Please design the sliding spool of a hydraulic directional valve. At rest it shuts every port. Moved 2.5 mm either way, it joins the pump to one work port and the other work port to tank.

Positions are along its axis from the middle. The honed bore is 12 mm in diameter, with 6 mm wide galleries: pump at 0, work ports at ±9 mm. From ±15 mm outward there is tank oil. Centring washers, 1 mm thick with a 5.2 mm hole, rest on the body at ±16.5 mm; the spool sits between them and carries one outward as it shifts, against 11 to 15 N of spring. Push pins, 4 mm across flats, meet its ends at ±27 mm.

It passes 20 L/min at 140 bar, in mineral oil filtered to 25 micron. The lands are the only seal, so a loaded cylinder may creep, but slowly. We build 20,000 a year.

The spool has to seal by fit alone and still slide under a light spring. It is turned from 16MnCr5, case hardened and ground, and matched to its bore with 0.008 mm play. The hard case resists scoring by particles that pass the filter.

Two lands, each 9 mm wide, cover the 6 mm work galleries with 1.5 mm overlap on both sides. The stroke uses up that overlap and opens 1 mm, or π × 12 × 1 = 38 mm² round the spool. The waist is 6.8 mm in diameter and leaves 77 mm² in the bore, twice the opening, so the edges meter the flow and the waist does not.

Each land has six V-grooves, 0.3 mm deep, which even out the pressure round it so that it is not pushed against the bore. One groove lies in each overlap.

At ±16.5 mm the waist steps down to 5 mm stems. The stems pass through the washers, and the steps push them. The land roots have a 1 mm radius.

The model, in OpenSCAD:

```openscad
// Spool.

$fn = 96;

BORE = 12;
OVERLAP = 1.5;
GALLERY_PITCH = 9;
GALLERY_W = 6;
SEAT_X = 16.5;
SPOOL_L = 54;
SPOOL_D = BORE - 0.008;  // matched to its bore
WAIST_D = 6.8;
STEM_D = 5;
LAND_W = GALLERY_W + 2 * OVERLAP;
ROOT_R = 1;
LAND_IN = GALLERY_PITCH - LAND_W / 2;
LAND_OUT = GALLERY_PITCH + LAND_W / 2;
GROOVES = [for (i = [0:5]) LAND_IN + OVERLAP * (i + 0.5)];
GROOVE_DEPTH = 0.3;

tip = SPOOL_L / 2;

// Points of an arc of radius r about c, from angle a to angle b.
function arc(c, r, a, b, n = 24) =
    [for (i = [0:n]) c + r * [cos(a + (b - a) * i / n), sin(a + (b - a) * i / n)]];

// Half section of (radius, z) points, from the middle to one tip.
module half_section() {
    root_x = WAIST_D / 2 + ROOT_R;
    difference() {
        polygon(concat(
            [[0, 0], [WAIST_D / 2, 0]],
            arc([root_x, LAND_IN - ROOT_R], ROOT_R, 180, 90),
            [[SPOOL_D / 2, LAND_IN], [SPOOL_D / 2, LAND_OUT]],
            arc([root_x, LAND_OUT + ROOT_R], ROOT_R, 270, 180),
            [[WAIST_D / 2, SEAT_X], [STEM_D / 2, SEAT_X],
             [STEM_D / 2, tip - 0.4], [STEM_D / 2 - 0.4, tip], [0, tip]]
        ));
        // balancing grooves, one in each overlap
        for (z = GROOVES)
            translate([SPOOL_D / 2 - GROOVE_DEPTH + 0.5, z])
                rotate(180)
                    circle(0.5, $fn = 3);
    }
}

rotate_extrude()
    union() {
        half_section();
        mirror([0, 1]) half_section();
    }
```
